- Job: the floor of a running robot's torso frame. It carries the waist drive, which turns the pelvis below.
- Datum: the waist axis and the drive's mounting face, which looks down.
- Drive: body 98 mm across, standing above the datum; eight M4 threads on an 88 mm circle. Its output bearing's outer ring, 66 mm across, stands 1 mm proud and must be centred and clamped. The turning flange inside it is 56 mm across, and its outer face lies 6 mm below the datum.
- Frame plates: 3 mm sheets in front and behind, inner faces 104 mm apart, each with 4.5 mm holes 41 and 51 mm to either side of the axis, 2 mm above the datum.
- A 3 mm plastic floor hangs underneath, with M3 holes 53 mm to the side and 18 mm fore and aft.
- Room: 170 mm from side to side.
- Load: 60 N m about the axis, and 15 kg of upper body at 3 g.
- 50 a year.

The base has to join a round drive to two flat plates, so it is a 116 x 104 x 13 mm block of 6061, milled from both faces.

A 99 mm pocket takes the drive and leaves a 5 mm floor. From below, eight countersunk M4 screws pass through that floor. The peak torque loads each with 60,000 / 44 / 8 = 170 N. A recess 1 mm deep centres the bearing's outer ring and presses on it, and a 60 mm opening clears the turning flange.

The pocket leaves only 2.5 mm of wall at the middle of the front and rear faces. The frame's M4 threads therefore sit out towards the corners, where even the inner ones have about 24 mm of metal behind the face. The 13 mm height gives those threads material above and below. Four blind M3 threads in the underside hold the plastic floor.

The part in FreeCAD (millimetres):

```python
"""Torso base. Z points up along the waist axis; the datum, the drive's mounting face, is at z = 94."""

import math
import FreeCAD as App
import Part
from FreeCAD import Vector

SLIP = 0.04
PITCH = {3: 0.5, 4: 0.7}
CLEARANCE = {4: 4.5}
Y = Vector(0, 1, 0)
Z = Vector(0, 0, 1)


def polar(radius, degrees):
    return radius * math.cos(math.radians(degrees)), radius * math.sin(math.radians(degrees))


def circle_of(diameter, count, start=0):
    return [polar(diameter / 2, start + 360 * k / count) for k in range(count)]


def tap(d, length, grip, seat, way):
    """A blind tapped hole with room for the tap's lead. The head sits at seat and looks along way; grip is the way from there to the tapped piece."""
    pitch = PITCH[d]
    thread, core = length + 1.5 * pitch, d - pitch
    mouth = grip - 0.01
    hole = Part.makeCylinder(d / 2, thread - mouth, seat - way * mouth, -way)
    return hole.fuse(Part.makeCylinder(core / 2, 2 * pitch, seat - way * thread, -way))


PILOT = 1

# The medium drive
DRIVE_D = 98
PLATE = 5  # thickness of the plate that carries it and clamps its output bearing
ROLLER = (50, 66, 8)  # crossed roller bearing: bore, outside, width
MOUNT = (4, 88, 8)  # thread, circle, count
RACE = (ROLLER[0] + ROLLER[1]) / 2

WAIST_Z = 94
FRAME_IN = 52
FRAME_SHEET = 3
BASE_HALF = 58
FRAME_OUT = FRAME_IN + FRAME_SHEET
BASE_UNDER = WAIST_Z - PLATE

base = Part.makeBox(2 * BASE_HALF, 2 * FRAME_IN, 13, Vector(-BASE_HALF, -FRAME_IN, BASE_UNDER))
base = base.cut(Part.makeCylinder((DRIVE_D + 1) / 2, 10, Vector(0, 0, WAIST_Z)))

# In the plate that carries the drive: the opening, the pilot for the outer ring and the screw holes
pilot_r = (ROLLER[1] + SLIP) / 2
base = base.cut(Part.makeCone(pilot_r, (ROLLER[1] + 0.6) / 2, 0.28, Vector(0, 0, WAIST_Z - 0.27)))
base = base.cut(Part.makeCylinder(pilot_r, PILOT - 0.27, Vector(0, 0, WAIST_Z - PILOT)))
base = base.cut(Part.makeCylinder((RACE + 2) / 2, PLATE - PILOT, Vector(0, 0, BASE_UNDER)))

thread, circle, count = MOUNT
hole, head = CLEARANCE[thread], 2.24 * thread
for x, y in circle_of(circle, count, 90 + 180 / count):
    seat = Vector(x, y, BASE_UNDER)
    base = base.cut(Part.makeCylinder(hole / 2, PLATE + 0.01, seat))
    base = base.cut(Part.makeCone(head / 2, hole / 2, (head - hole) / 2, seat))

# Frame screws, front and back
for x in (-51, -41, 41, 51):
    for side in (-1, 1):
        base = base.cut(tap(4, 10, FRAME_SHEET, Vector(x, side * FRAME_OUT, BASE_UNDER + 7), Y * side))

# Rim screws, from below
for x in (-53, 53):
    for y in (-18, 18):
        base = base.cut(tap(3, 8, 3, Vector(x, y, BASE_UNDER - 3), -Z))

result = base.removeSplitter()
Part.show(result)
```
